- Clamps an end of a robot arm's tube on a spigot, free of play, so that the tube can be changed in a workshop.
- Tube: 38 across, wall 1.5, with a slit 3 wide and 24.5 long from its end.
- Spigot inside: 34.7 across, 26 long.
- Datum: the tube's end. A cross screw, M4 with a button head, goes through the tube at 19.5 into the spigot, opposite the slit.
- The arm's load twists the tube with up to 11 N m, both ways.
- Outdoors, with knocks; hex keys are the only tools at hand.
- Two per robot, 600 a year.

The tube has 0.3 mm of play on its spigot, and the collar has to squeeze that out. I mill a ring of 6061, bored to 38, with a wall of 3 and a length of 24, so it covers the tube's slit almost to its end. A 2 mm slit through a lug lets it close; it lies over the tube's own slit, so both close together.

Two M3 screws cross the lug, 12 mm apart. At 2 kN each they pull the ring with 4 kN, and the friction on the spigot comes to about 0.15 x 2π x 4 kN x 17 mm = 64 N m. Even if half is lost in bending the tube, that's nearly three times the 11 N m asked.

The cross screw goes through a 4.5 hole opposite the slit, and its head sits on a flat of 8. It secures the tube if the clamp loosens. Where lug and ring meet, a radius of 3.2 keeps the corner from starting a crack, except at the heads of the two M3 screws: their counterbores of 6 cut the radius away and leave a sharp corner over 1.9 mm of wall. They have to be milled with a cutter whose corners are rounded to 0.2: that leaves a flat of 5.6, on which the heads of 5.5 still sit.

The model, in FreeCAD:

```python
"""Middle collar."""

import FreeCAD as App
import Part
from FreeCAD import Vector

CLEAR = {2: 2.4, 2.5: 2.9, 3: 3.4, 4: 4.5, 5: 5.5, 8: 8.4}  # ISO 273
HEAD = {2: 3.8, 2.5: 4.5, 3: 5.5, 4: 7, 5: 8.5, 8: 13}  # ISO 4762
LEAD = 0.5  # lead-in chamfers
COLLAR_WALL = 3
SLIT = 2
X = Vector(1, 0, 0)
Y = Vector(0, 1, 0)
SIDES = (-1, 1)  # left, right


def drill(point, out, d, depth):
    """A hole's cylinder, from a point on a face that looks along out."""
    return Part.makeCylinder(d / 2, depth, point, -out)


def counterbore(point, out, m, grip, above):
    return [drill(point, out, CLEAR[m], grip),
            drill(point + out * above, out, HEAD[m] + 0.5, above)]


def seat(z, d, depth):
    """A bore with a lead-in."""
    return [Part.makeCylinder(d / 2, depth, Vector(0, 0, z - depth)),
            Part.makeCone(d / 2, d / 2 + LEAD, LEAD, Vector(0, 0, z - LEAD))]


def clamp_screws(d, length):
    return [Vector(-d / 2 - 4, 6, length / 2 + s * length / 4) for s in SIDES]


def cross_screw(d, z):
    return Vector(d / 2 + COLLAR_WALL - 0.5, 0, z)


d = 38
length = 24
cross = 53.5 - 34

r = d / 2 + COLLAR_WALL
lug = Part.makeBox(10.5, 12, length, Vector(-r - 4.5, -6, 0))
part = Part.makeCylinder(r, length).fuse(lug).removeSplitter()

# the lug's upright edges: its outer corners, and where it meets the ring
upright = [e for e in part.Edges
           if e.BoundBox.ZLength > length - 0.01
           and e.BoundBox.XLength < 0.01 and e.BoundBox.YLength < 0.01
           and abs(abs(e.CenterOfMass.y) - 6) < 0.01]
corners = [e for e in upright if e.CenterOfMass.x < -r - 4]
part = part.makeFillet(1.5, corners)
roots = [e for e in part.Edges
         if e.BoundBox.ZLength > length - 0.01
         and abs(abs(e.CenterOfMass.y) - 6) < 0.01
         and abs(e.CenterOfMass.x + (r**2 - 6**2) ** 0.5) < 0.01]
part = part.makeFillet(3.2, roots)

for tool in seat(length, d, length):
    part = part.cut(tool)
part = part.cut(Part.makeBox(r + 5, SLIT, length, Vector(-r - 5, -SLIT / 2, 0)))

holes = []
for p in clamp_screws(d, length):
    holes += counterbore(p, Y, 3, 6, 10)
    holes.append(drill(p, Y, 3, 16))
p = cross_screw(d, cross)
holes.append(drill(p, X, CLEAR[4], COLLAR_WALL + 1))
holes.append(drill(p + X, X, 8, 1))
for hole in holes:
    part = part.cut(hole)

result = part.removeSplitter()
Part.show(result)
```
